Design the outer drum of a steering motor: it covers a 152.7 mm rotor that reaches 59 mm above the motor's underside, keeps out hosed water, and passes 30 N m from the stator's carrier to the bottom cover. Heights count from that underside and angles from the connector: the cover has a 173.9 mm spigot with an O-ring, meets the drum at 6.5 mm and takes six M4 screws on a 165 mm circle from 30°; the carrier, 171 mm across but notched 9.8 mm wide in to 77.6 mm radius at each cover screw and 27 mm wide in to 81.8 mm at the connector, bears up against it at 20.9 mm, with M3 screws at 15/135/195/315° and 3 mm dowels at 75/255° on a 162 mm circle. An 80 x 95 x 8 shaft seal sits with its top at 72.5 mm, an M16 x 1 panel plug with a 14.2 mm O-ring neck enters at 16.5 mm, the body may be 200 mm across, and 20,000 are needed a year.

A deep drum with a dozen inside bosses, at 20,000 a year, suits die casting in A380. The wall is about 3.3 mm near the joint, with 0.7° of draft outside and 1.3° inside. The bosses run along the wall up to the ceiling, so the core pulls straight out.

The carrier's 30 N m comes in through two dowels at 81 mm radius, 185 N each, and leaves through the six cover screws, whose threads are 9.5 mm deep.

The fits are machined: the 95 mm seal bore in the collar, the 174 mm rebate, the carrier's seats and the connector's flat. The rebate's mouth is 175 mm wide and then narrows in a cone, which squeezes the O-ring gently as the cover goes in. Behind the flat a pad thickens the wall to 6 mm: 2 mm for the plug's O-ring and 4 mm of thread. The flat leaves 2 mm of wall outside the rebate.

The part in CadQuery (millimetres):

```python
"""Housing."""

from math import cos, degrees, radians, sin, tan
import cadquery as cq

STOCK = 0.4                     # on cast faces that are machined
OUT_DRAFT, IN_DRAFT, BOSS_DRAFT, CORE_DRAFT = 0.7, 1.3, 2, 3
PITCH = {2.5: 0.45, 3: 0.5, 4: 0.7, 5: 0.8, 6: 1}
TAP_DRILL = {2.5: 2.05, 3: 2.5, 4: 3.3, 5: 4.2, 6: 5}
DRILL_POINT = 140
LEAD_IN = 0.5
RIM_RUN_OUT = 0.1               # the turned round leaves the cast wall at a slant
DRUM_D, DRUM_Z, DRUM_EDGE_R, RIM_EDGE_R = 180, 63.5, 8, 1.2
COLLAR_D, COLLAR_Z, COLLAR_EDGE_R, COLLAR_FOOT_R = 109, 72.5, 0.8, 1.5
TOP_SEAL_D, TOP_SEAL_H = 95, 8                      # DIN 3760 seal 80 x 95 x 8
NOTCH_W, NOTCH_H, NOTCH_FLARE, NOTCH_R = 12.5, 2, 1.5, 3
FLAT_X, FLAT_Z0, FLAT_Z1 = 89, 4.5, 28.5
CEILING_Z, CEILING_R, SHELF_D = 60.5, 4, 84
REBATE_D, JOINT_Z = 174, 6.5                        # takes the base, and leaves a wall of 2 behind the flat
PAD_X, PAD_W = 83, 22                               # carries the connector's thread
CASE_SCREWS, CASE_PCD, CASE_FIRST = 6, 165, 30
CASE_THREAD = 9.5
WALL_R, CASE_BOSS_W = 86.6, 8
SEAT_R, SEAT_Z, SEAT_BOSS_W = 81, 20.9, 6.5         # six bosses that the stator carrier lies on
SEAT_M, SEAT_THREAD, SEAT_DOWEL_D = 3, 5.5, 3       # screws and dowels stand 1.5 diameters inside the carrier's rim
SEAT_SCREW_ANGLES, SEAT_DOWEL_ANGLES = (15, 135, 195, 315), (75, 255)
SEAT_CUT_X, SEAT_CUT_L, FACER_D = 81.2, 9, 9.525    # the end mill's way over each
MOUTH_D, MOUTH_Z, MOUTH_CONE = 175, 2.1, 1.4        # the ring passes the notches untouched, then a cone squeezes it
PORT_Z = 16.5
PORT_D = 16
GLAND_D = 16.6
GLAND_DEPTH = 2
GLAND_LEAD_IN = 0.3
DOWEL_IN = 5
DOWEL_PRESS = 0.02


def lean(height, angle):
    return height * tan(radians(angle))


def polar(r, angle):
    return r * cos(radians(angle)), r * sin(radians(angle))


def outline(corners):
    """A polygon through corners (u, v) or (u, v, radius)."""
    points = [c[:2] for c in corners]
    sketch = cq.Sketch().polygon(points + points[:1])
    for u, v, radius in [c for c in corners if len(c) == 3]:
        sketch = sketch.vertices(cq.selectors.NearestToPointSelector((u, v, 0))).fillet(radius).reset()
    return sketch


def turned(corners):
    """A round piece about Z, from half its section (r, z)."""
    return cq.Workplane("XZ").placeSketch(outline(corners)).revolve(360, (0, 0, 0), (0, 1, 0))


def drilled_depth(m, thread):
    return thread + 1.6 * PITCH[m]


def tapped_hole(m, thread):
    """A blind tapped hole that runs up from the origin."""
    core, depth = TAP_DRILL[m] / 2, drilled_depth(m, thread)
    return turned([(0, 0), (m / 2 + 0.2, 0), (m / 2, 0.2), (m / 2, thread), (core, thread), (core, depth),
                   (0, depth + core / tan(radians(DRILL_POINT / 2)))])


def dowel_hole(d, depth):
    """A reamed blind hole for a pressed dowel, up from the origin."""
    r = (d - DOWEL_PRESS) / 2
    return turned([(0, 0), (r + 0.3, 0), (r, 0.3), (r, depth + 1), (0, depth + 1)])


def cored_hole(m, depth):
    """The tapered lead of a tapped hole, up from the origin."""
    mouth = TAP_DRILL[m] / 2 - 0.15
    return turned([(0, 0), (mouth, 0), (mouth - lean(depth, 1.8), depth), (0, depth)])


def sharp_edges(solid):
    """The edges at which two faces meet at an angle."""
    sharp = []
    for edge in solid.Edges():
        middle = edge.positionAt(0.5)
        normals = [face.normalAt(middle) for face in edge.ancestors(solid, "Face").Faces()]
        if len(normals) == 2 and degrees(normals[0].getAngle(normals[1])) > 8:
            sharp.append(edge)
    return sharp


CASE_ANGLES = [CASE_FIRST + k * 360 / CASE_SCREWS for k in range(CASE_SCREWS)]
SEAT_ANGLES = SEAT_SCREW_ANGLES + SEAT_DOWEL_ANGLES
CASE_SPOTS = [polar(CASE_PCD / 2, a) for a in CASE_ANGLES]
SEAT_SCREW_SPOTS = [polar(SEAT_R, a) for a in SEAT_SCREW_ANGLES]
SEAT_DOWEL_SPOTS = [polar(SEAT_R, a) for a in SEAT_DOWEL_ANGLES]


def at_height(tool, spots, z):
    """Copies of a tool on all spots."""
    return cq.Workplane(origin=(0, 0, z)).pushPoints(spots).eachpoint(lambda loc: tool.val().moved(loc), True)


def polar_plane(r, angle, z):
    """A level workplane at r, with x pointing outward."""
    return cq.Workplane(origin=(0, 0, z)).transformed(rotate=(0, 0, angle)).center(r, 0)


TOP_SEAL_Z = COLLAR_Z - TOP_SEAL_H
HOUSING_OUTSIDE = [
    (DRUM_D / 2 + lean(STOCK, OUT_DRAFT), -STOCK),
    (DRUM_D / 2 - lean(DRUM_Z, OUT_DRAFT), DRUM_Z, DRUM_EDGE_R),
    (COLLAR_D / 2 + lean(COLLAR_Z - DRUM_Z, BOSS_DRAFT), DRUM_Z, COLLAR_FOOT_R),
    (COLLAR_D / 2, COLLAR_Z, COLLAR_EDGE_R),
    (TOP_SEAL_D / 2 - STOCK, COLLAR_Z),
    (TOP_SEAL_D / 2 - STOCK - lean(TOP_SEAL_H, CORE_DRAFT), TOP_SEAL_Z + STOCK, 0.8),
    (0, TOP_SEAL_Z + STOCK),
    (0, -STOCK)]


def wall_boss(r, angle, z, width=CASE_BOSS_W):
    """A round-nosed boss at r, tied to the drum's wall."""
    return (polar_plane(r + 4, angle, z)
            .slot2D(8 + width, width)
            .extrude(CEILING_Z - z + 1, taper=-OUT_DRAFT))


def housing_room():
    """The hollow of the drum, less the bosses for base and carrier, and the connector's pad."""
    floor, seat = JOINT_Z - STOCK, SEAT_Z - STOCK
    room = turned([(0, floor), (WALL_R, floor), (WALL_R - lean(CEILING_Z - floor, IN_DRAFT), CEILING_Z, CEILING_R), (0, CEILING_Z)])
    for r, angles, z, width in ((CASE_PCD / 2, CASE_ANGLES, floor, CASE_BOSS_W), (SEAT_R, SEAT_ANGLES, seat, SEAT_BOSS_W)):
        for angle in angles:
            room = room.cut(wall_boss(r, angle, z, width))
    pad = (cq.Workplane(origin=(PAD_X + PAD_W / 2, 0, floor))
           .placeSketch(cq.Sketch().rect(PAD_W, PAD_W).vertices().fillet(1.5))
           .extrude(CEILING_Z - floor + 1, taper=-OUT_DRAFT))
    room = room.cut(pad)
    edges = [e for e in sharp_edges(room.val()) if e.BoundingBox().zmax > SEAT_Z]
    return room.newObject(edges).fillet(1.5)


def housing_casting():
    foot, top, low = NOTCH_W / 2 + NOTCH_FLARE, NOTCH_W / 2, -RIM_RUN_OUT
    notch = [(-foot - 6, -1), (-foot - 5, low), (-foot, low, NOTCH_R), (-top, NOTCH_H, 1.5), (top, NOTCH_H, 1.5), (foot, low, NOTCH_R), (foot + 5, low), (foot + 6, -1)]
    casting = (
        turned(HOUSING_OUTSIDE)
        .cut(housing_room())
        .cut(turned([(0, -STOCK), (WALL_R + lean(JOINT_Z, IN_DRAFT), -STOCK), (WALL_R, JOINT_Z - STOCK), (0, JOINT_Z - STOCK)]))
        .cut(turned([(0, CEILING_Z), (SHELF_D / 2 + lean(TOP_SEAL_H, CORE_DRAFT), CEILING_Z), (SHELF_D / 2, COLLAR_Z - 4), (0, COLLAR_Z - 4)]))
        .cut(at_height(cored_hole(4, 6), CASE_SPOTS, JOINT_Z - STOCK))
    )
    cutter = cq.Workplane("YZ", origin=(CASE_PCD / 2 - 8, 0, 0)).placeSketch(outline(notch)).extrude(16)
    for angle in CASE_ANGLES:       # notches in the rim, where the screw heads show
        casting = casting.cut(cutter.rotate((0, 0, 0), (0, 0, 1), angle))
    return casting


GLAND_X = FLAT_X - GLAND_DEPTH


def port_turned(corners):
    """A round piece about the connector's axis, from half its section (x, r)."""
    return (cq.Workplane("XZ", origin=(0, 0, PORT_Z))
            .placeSketch(outline(corners))
            .revolve(360, (0, 0, 0), (1, 0, 0)))


rebate, seal, rim = REBATE_D / 2, TOP_SEAL_D / 2, DRUM_D / 2 + RIM_RUN_OUT
housing = housing_casting()
# rim, rebate and joint face
housing = housing.cut(turned([
    (0, -1), (rim + 1, -1), (rim + 1, RIM_EDGE_R + 1), (rim, RIM_EDGE_R + 1), (rim, 0, RIM_EDGE_R), (MOUTH_D / 2, 0), (MOUTH_D / 2, MOUTH_Z),
    (rebate, MOUTH_Z + MOUTH_CONE), (rebate, JOINT_Z), (0, JOINT_Z)]))
# seal bore, 95 H8
housing = housing.cut(turned([
    (0, TOP_SEAL_Z), (seal, TOP_SEAL_Z), (seal, COLLAR_Z - LEAD_IN), (seal + LEAD_IN, COLLAR_Z), (0, COLLAR_Z)]))
# connector: flat, the O-ring's bore with its lead-in, M16 x 1
housing = housing.cut(
    cq.Workplane(origin=(FLAT_X, 0, FLAT_Z0)).box(5, 40, FLAT_Z1 - FLAT_Z0, centered=(False, True, False)))
housing = housing.cut(port_turned([
    (PAD_X - 1, 0), (PAD_X - 1, PORT_D / 2), (GLAND_X, PORT_D / 2), (GLAND_X, GLAND_D / 2),
    (FLAT_X - GLAND_LEAD_IN, GLAND_D / 2), (FLAT_X, GLAND_D / 2 + GLAND_LEAD_IN), (FLAT_X, 0)]))
housing = housing.cut(at_height(tapped_hole(4, CASE_THREAD), CASE_SPOTS, JOINT_Z))
# the carrier's seats, threads and dowel holes
for angle in SEAT_ANGLES:
    housing = housing.cut(
        polar_plane(SEAT_CUT_X, angle, SEAT_Z).slot2D(SEAT_CUT_L + FACER_D, FACER_D, 90).extrude(-1))
housing = housing.cut(at_height(tapped_hole(SEAT_M, SEAT_THREAD), SEAT_SCREW_SPOTS, SEAT_Z))
housing = housing.cut(at_height(dowel_hole(SEAT_DOWEL_D, DOWEL_IN), SEAT_DOWEL_SPOTS, SEAT_Z))

result = housing
```
